Background: the right wing of a survey drone ends in two thin skins and the outer end of an aileron. One part must close the wing and carry that end of the aileron's hinge.

- Datum: leading edge of the wing's end section, on its chord plane; y aft, z up.
- End section: chord 206, thickness 27, camber 5 mm. Skins are 0.9 mm thick and are bonded to this part.
- Ahead of the aileron the skins are free inside back to y 146, and for 8.5 mm inboard of the datum.
- Hinge axis at y 159, z 3.2, swept forward 2° going outboard. A 6 mm carbon rod turns in this part. It reaches 8.5 mm past the aileron's end, which lies 3.3 mm inboard of the datum.
- Leave the rod room to move 2 mm further in when the skins shrink in the cold.
- The tip may add about 98 mm to the wing, which makes the drone's span 3 m.
- Air load about 15 N in a pull-out; under 5 N at the hinge.
- 150 a year, outdoors.

A light, doubly curved shell with a bearing inside suits sintered PA12. It needs no mould, and the nylon itself serves as the bearing for a slow-turning rod.

The tip adds about 98 mm. Its chord shrinks from 206 to 28 mm while it turns up to 60°. The thick inner part is hollow with walls of about 1.3 mm; the thin outer edge is solid.

A tongue 8 mm long fits between the skins and stops just ahead of the aileron. Its wall is 1.2 mm, and it is open into the hollow, so loose powder can leave before bonding.

A solid block stays around the hinge. A 10 mm boss reaches toward the aileron and leaves 0.3 mm of end play. The 6.3 mm bore runs 11.5 mm past the aileron's end, which gives the rod 3 mm of spare depth.

The model, in build123d:

```python
"""Wing tip right.

The origin lies on the aircraft's centreline: the brief's datum is at x -1402, y 35, z 0, and outboard is toward -x.
"""

import math
from build123d import *

WING_WALL = 0.9
PRINT_WALL = 1.0
PLY = 3
BOND = 0.15  # glue line between a skin and what is bonded into it
WING_INSIDE = WING_WALL + BOND
EDGE = 1.4
WING = [(168, 0, 284, 40, 7), (1402, 35, 241, 27, 5)]  # x, leading edge, trailing edge, thickness, camber
ROOT_X, TIP_X = WING[0][0], WING[1][0]
WING_TIP = [  # x, z, upturn, leading edge, trailing edge, thickness, camber
    (TIP_X, 0, 0, *WING[1][1:]),
    (1430, -1, 0, 36, 240, 25, 4.5),
    (1457, -1, 6, 47, 240, 21, 4),
    (1479, 2, 22, 94, 245, 14, 2.5),
    (1493, 11, 45, 172, 256, 8, 1),
    (1499, 25, 60, 240, 268, 3.5, 0),
]
SPIGOT = 8  # of the tips
AILERON_X, AILERON_L, AILERON_CHORD, AILERON_R, AILERON_Z = 856, 543, 47, 7.9, 3.2  # chord behind the hinge, nose radius, hinge height
AILERON_ROD = (6, 4)
NOSE_GAP, END_PLAY, BEARING_PLAY = 1.2, 0.3, 0.3
UP = (Align.CENTER, Align.CENTER, Align.MIN)
SUBTRACT = Mode.SUBTRACT
FAR = 2000


def blend(rows, at):
    """The row at a station, on curves that pass through the given rows and never overshoot them."""
    rates = [[(v - u) / (b[0] - a[0]) for u, v in zip(a, b)] for a, b in zip(rows, rows[1:])]
    slopes = [rates[0], *([2 * p * q / (p + q) if p * q > 0 else 0 for p, q in zip(a, b)] for a, b in zip(rates, rates[1:])), rates[-1]]
    k = max(0, min(len(rows) - 2, sum(r[0] <= at for r in rows) - 1))
    h = rows[k + 1][0] - rows[k][0]
    t = (at - rows[k][0]) / h
    return [(1 + 2 * t) * (1 - t) ** 2 * a + t * (1 - t) ** 2 * h * p + t * t * (3 - 2 * t) * b + t * t * (t - 1) * h * q for a, b, p, q in zip(rows[k], rows[k + 1], slopes[k], slopes[k + 1])]


def stations(start, end, count, crowd=1.0):
    return [start + (end - start) * (k / (count - 1)) ** crowd for k in range(count)]


def foil_height(s, thick, camber):
    """Height of a four-digit NACA section at s * s of its chord; s is negative on the underside."""
    u = s * s
    half = 5 * thick * (0.2969 * abs(s) - 0.126 * u - 0.3516 * u**2 + 0.2843 * u**3 - 0.1036 * u**4)
    return math.copysign(half, s) + camber * (u * (0.8 - u) / 0.16 if u < 0.4 else (1 - u) * (u + 0.2) / 0.36)


def foil(plane, lead, trail, thick, camber=0.0, inset=0.0, lean=1.0, edge=EDGE):
    """A wing section along the plane's x, inset from its outside; lean allows for a swept nose."""
    lead += inset * lean
    chord = trail - lead
    last = math.sqrt(1 - max(inset, (inset + 0.25 - edge) * chord / thick) / chord)
    points = [plane.from_local_coords((lead + chord * s * s, foil_height(s, thick, camber) + edge * s * abs(s) - inset * math.tanh(5 * s))) for s in stations(last, -last, 25)]
    return Wire([Edge.make_spline(points, parameters=list(range(25))), Edge.make_line(points[-1], points[0])])


def span_plane(x, z=0.0, upturn=0.0):
    return Plane((x, 0, z), (0, 1, 0), (math.cos(math.radians(upturn)), 0, math.sin(math.radians(upturn))))


def slab(x=(-FAR, FAR), y=(-FAR, FAR), z=(-FAR, FAR)):
    return Solid.make_box(x[1] - x[0], y[1] - y[0], z[1] - z[0], Plane((x[0], y[0], z[0])))


def wing_section(x, inset=0.0):
    return foil(span_plane(x), *blend(WING, x)[1:], inset)


def tip_body(rows, inset=0.0, count=None):
    """An upturned tip, or the first count of its sections."""
    rows = [(k, *row) for k, row in enumerate(rows)]
    sections = []
    for at in stations(0, len(rows) - 1, 2 * len(rows))[:count]:
        (_, x, z, upturn, *section), before, after = (blend(rows, at + step) for step in (0, -0.05, 0.05))
        lean = math.hypot(1, (after[4] - before[4]) / math.dist(before[1:3], after[1:3]))
        sections.append(foil(span_plane(x, z, upturn), *section, inset, lean))
    return Solid.make_loft(sections)


ALONG_X = Rot(0, 90, 0)
AILERON_SWEEP = math.degrees(math.atan2(WING[0][2] - WING[1][2], TIP_X - ROOT_X))
AILERON_HINGE = Pos(AILERON_X, blend(WING, AILERON_X)[2] - AILERON_CHORD, AILERON_Z) * Rot(0, 0, -AILERON_SWEEP) * Rot(180, 0, 0)  # in the wing


def bearing_hole(hinge, rod, start, end):
    return hinge * Solid.make_cylinder((rod + BEARING_PLAY) / 2, end - start, Plane((start, 0, 0), z_dir=(1, 0, 0)))


AILERON_WEB_Y = AILERON_R + NOSE_GAP + 0.3


def tip_spigot(section, x, until):
    """A tip's tongue, which is bonded between the skins ahead of the control surface."""
    return Solid.extrude(Face(section), (-SPIGOT - 1, 0, 0)).moved(Pos(1, 0, 0)) & slab(x=(x - SPIGOT, x + 1), y=(0, until))


def make_wing_tip_left():
    until = blend(WING, TIP_X)[2] - AILERON_CHORD - AILERON_WEB_Y - PLY - 2
    with BuildPart() as tip:
        add(tip_body(WING_TIP))
        add(tip_spigot(wing_section(TIP_X, WING_INSIDE + 0.1), TIP_X, until))
        add(tip_body(WING_TIP, PRINT_WALL + 0.3, 7) & slab(x=(TIP_X + 1.5, FAR)) - AILERON_HINGE * slab(x=(0, AILERON_L + 14), y=(-7, 7)), mode=SUBTRACT)
        add(tip_spigot(wing_section(TIP_X, WING_INSIDE + 1.3), TIP_X, until - 1.5).moved(Pos(1, 0, 0)), mode=SUBTRACT)
        add(tip_spigot(wing_section(TIP_X, WING_INSIDE + 1.3), TIP_X, until - 1.5).moved(Pos(-1, 0, 0)), mode=SUBTRACT)
        with Locations(AILERON_HINGE * Pos(AILERON_L + END_PLAY, 0, 0) * ALONG_X):
            Cylinder(5, 5, align=UP)
        add(bearing_hole(AILERON_HINGE, AILERON_ROD[0], AILERON_L, AILERON_L + 11.5), mode=SUBTRACT)
    return tip.part


piece = make_wing_tip_left()

with BuildPart() as other:
    add(piece)
    mirror(about=Plane.YZ, mode=Mode.REPLACE)

result = other.part
```
